Seal a motor controller's metal case against the plastic cradle it stands on. The drone is hosed down daily.

The cradle's back is flat. Four posts hold the case's rim 1.4 mm above it, always. Datum: the middle of the posts, which stand at (±34, ±43.5) mm and are 6.6 mm in diameter. The rim is 1.5 mm wide. Its outside runs from X -101 to 75 and is 78 mm wide, narrowing to 52 mm over the last 13 mm at the -101 end, with 8 mm corner radii.

Two plugs come up through the cradle inside the rim. The power plug spans X 34.7 to 66.3 and is up to 34.0 mm wide; the signal plug spans X -67.8 to -54.2 and is up to 22.2 mm wide. Each has a flange that overhangs its body by 2 mm, also 1.4 mm above the back. The case is taken off for repairs and goes back on the same seal. We build 8,000 a year.

With a fixed gap of 1.4 mm, the sheet's thickness decides the squeeze. I take 2 mm, which the case presses down by 0.6 mm, or 30%, before it meets the posts. Solid rubber would resist that much and bow the plastic back between the posts. Closed-cell foam gives way easily and still lets no water through.

One sheet covers the whole back and is open only for the two plugs. So the same piece seals under the rim and under both plug flanges, with no joints between separate rings. Its edge stands 0.35 mm outside the rim, which allows for a case set slightly off, and stays clear of the posts. The openings match the plugs' bodies, so the full 2 mm of each flange lies on foam.

It is cut on a steel-rule die from self-adhesive sheet. The adhesive keeps it on the cradle when the case comes off.

The part in CadQuery (millimetres):

```python
"""Driver gasket."""

import cadquery as cq

ESC_HALF = 39
FOAM = 2
SIGNAL_PORT = -61
POWER_PORT = 49


def both_sides(half):
    """An outline that is symmetric about the x axis, from its upper half."""
    return [*half, *((x, -y) for x, y in reversed(half))]


def pad(points, grow):
    """A foam-thick pad through sharp corners (x, y), drawn out by grow."""
    return cq.Workplane("XY").polyline(points).close().offset2D(grow, "intersection").extrude(FOAM)


DRIVER_CASE = both_sides([(-101, 26), (-88, ESC_HALF), (75, ESC_HALF)])
DRIVER_BLOCK = both_sides([(POWER_PORT - 13.5, 10), (POWER_PORT + 2, 16.5), (POWER_PORT + 16.5, 12)])
SIGNAL_BLOCK = both_sides([(SIGNAL_PORT - 6, 8.5), (SIGNAL_PORT + 6, 11)])
CASE_GROWTH = 0.35
PLUG_SHOULDER = 0.8

gasket = pad(DRIVER_CASE, CASE_GROWTH).edges("|Z").fillet(8 + CASE_GROWTH)

driver_seat = (
    pad(DRIVER_BLOCK, PLUG_SHOULDER)
    .edges("|Z").edges("not <X").fillet(5 + PLUG_SHOULDER)
    .edges("|Z").edges("<X").fillet(3 + PLUG_SHOULDER)
)
signal_seat = pad(SIGNAL_BLOCK, PLUG_SHOULDER).edges("|Z").fillet(3 + PLUG_SHOULDER)

result = gasket.cut(driver_seat).cut(signal_seat)
```
